This clevis joins an air cylinder's rod to a rocking plate and carries the rollers that guide both. Datum: the 15 mm roller pin, which lies crosswise; x runs rearward toward the cylinder and z up.

The plate, 16 mm thick with a 12.5 mm eye radius, rocks on the roller pin in the middle. Rollers sit against the clevis's sides, 38 mm apart. A link's fork, 35 mm wide and rounded at 12.5 mm, hangs from the plate 33.6 mm from our pin. It swings underneath, to 4.5 mm behind it. A second link's fork, as wide and as round, joins the plate 38 mm from our pin. It swings from the front over the top, to 17.4 mm behind the pin, where its underside is at z 21.3.

The rod ends in a flat eye, 18 mm thick, on an upright shoulder screw at x 43: shoulder 16 x 40, thread M12, put in from above. The eye's nose is 15 mm ahead of the screw, and its 32 mm body starts 16.5 mm behind. It must float 1 mm up and down.

Thrust is 5.7 kN pushing and 5.3 kN pulling, side force 4.3 kN. Room: 52 mm wide, z -48 to 34. 300 a year.

Two joints at right angles have to share one block. It is milled from C45, and both pins' bores are finished before the slots are opened, so that the halves line up.

In front, an upright fork 17 mm wide takes the plate, with cheeks of 10.5 mm. Behind, a level jaw 20 mm high gives the 18 mm eye its 1 mm of float each way. The jaw's floor stands 0.2 mm ahead of the eye's nose and so lines the eye up for its screw.

The screw's shoulder bears on about 10 mm of steel above the eye and as much below it: 5700 / (16 x 19.8) = 18 MPa. Its thread needs more depth, so a keel runs down to z -38 at the rear.

At the front the body is rounded at 20 mm, because the first link's fork passes at 33.6 - 12.5 = 21.1 mm. The keel slopes away behind that fork. The top lies at z 20, which is 21.3 - 20 = 1.3 mm under the second link's fork. The block ends at x 58, 1.5 mm before the eye's round body.

The model, in FreeCAD:

```python
"""Clevis. The rocking plate lies in the upright fork in front, the rod's eye in the level jaw behind.

The origin is in the middle of the roller pin, X runs rearward, Y up (the brief's z) and Z crosswise.
The coupling pin is the shoulder screw, and the clevis pin is the roller pin.
"""

import math
import FreeCAD as App
import Part
from FreeCAD import Vector

LEAD = 0.5  # lead-in chamfer of bores, pins and spigots
FORK_W = 17
PIN_D = 15
CLEVIS_W, CLEVIS_H, CLEVIS_L, CLEVIS_FORK, CLEVIS_KEEL, CLEVIS_CORNER = 38, 40, 58, 22, 38, 3
KEEL_RUN, KEEL_BLEND = 12, 12  # the link's fork swings under the clevis, up to its keel
COUPLING_X, COUPLING_FLOAT, COUPLING_PLAY = 43, 1, 0.2  # from the clevis pin; the eye's room above and below; that before its nose and under the pin's head
COUPLING_D = 16
COUPLING_L = 40
COUPLING_M = 12
ROD_EYE_T = 18
ROD_EYE_NOSE = 15
JAW_W, JAW_FLOOR = ROD_EYE_T + 2 * COUPLING_FLOAT, COUPLING_X - ROD_EYE_NOSE - COUPLING_PLAY  # the floor lines the eye up for its pin
COUPLING_DEEP = COUPLING_L - COUPLING_PLAY


def lead_in(d, place, inward):
    """The lead-in chamfer of a bore, from its mouth inward."""
    return Part.makeCone(d / 2 + LEAD, d / 2, LEAD, place, inward)


def clevis_outline(z):
    """Its keel carries the coupling pin's thread."""
    half = CLEVIS_H / 2
    root = Vector(JAW_FLOOR - KEEL_RUN, -half, z)
    turn = math.atan2(CLEVIS_KEEL - half, KEEL_RUN)
    tangent = KEEL_BLEND * math.tan(turn / 2)
    blend_start = root - Vector(tangent, 0, 0)
    blend_end = root + Vector(tangent * math.cos(turn), -tangent * math.sin(turn), 0)
    blend_mid = blend_start + Vector(KEEL_BLEND * math.sin(turn / 2), KEEL_BLEND * (math.cos(turn / 2) - 1), 0)
    top, bottom = Vector(0, half, z), Vector(0, -half, z)
    nose = Part.Arc(top, Vector(-half, 0, z), bottom).toShape()
    belly = Part.LineSegment(bottom, blend_start).toShape()
    blend = Part.Arc(blend_start, blend_mid, blend_end).toShape()
    rear = Part.makePolygon([
        blend_end,
        Vector(JAW_FLOOR, -CLEVIS_KEEL, z),
        Vector(CLEVIS_L - CLEVIS_CORNER, -CLEVIS_KEEL, z),
        Vector(CLEVIS_L, -CLEVIS_KEEL + CLEVIS_CORNER, z),
        Vector(CLEVIS_L, half - CLEVIS_CORNER, z),
        Vector(CLEVIS_L - CLEVIS_CORNER, half, z),
        top,
    ])
    return Part.Face(Part.Wire([nose, belly, blend] + rear.Edges))


clevis = clevis_outline(-CLEVIS_W / 2).extrude(Vector(0, 0, CLEVIS_W))

fork = Part.makeBox(CLEVIS_H + CLEVIS_FORK, 2 * CLEVIS_H, FORK_W, Vector(-CLEVIS_H, -CLEVIS_H, -FORK_W / 2))
jaw = Part.makeBox(2 * CLEVIS_L - JAW_FLOOR, JAW_W, CLEVIS_W, Vector(JAW_FLOOR, -JAW_W / 2, -CLEVIS_W / 2))
clevis = clevis.cut(fork).cut(jaw)

near, far = Vector(0, 0, -CLEVIS_W / 2), Vector(0, 0, CLEVIS_W / 2)
clevis = clevis.cut(Part.makeCylinder(PIN_D / 2, CLEVIS_W, near))
clevis = clevis.cut(lead_in(PIN_D, near, Vector(0, 0, 1)))
clevis = clevis.cut(lead_in(PIN_D, far, Vector(0, 0, -1)))

mouth, down = Vector(COUPLING_X, CLEVIS_H / 2, 0), Vector(0, -1, 0)
clevis = clevis.cut(Part.makeCylinder(COUPLING_D / 2, COUPLING_DEEP, mouth, down))
clevis = clevis.cut(Part.makeCylinder(COUPLING_M / 2, CLEVIS_H / 2 + CLEVIS_KEEL, mouth, down))
clevis = clevis.cut(lead_in(COUPLING_D, mouth, down))

result = clevis.removeSplitter()
Part.show(result)
```
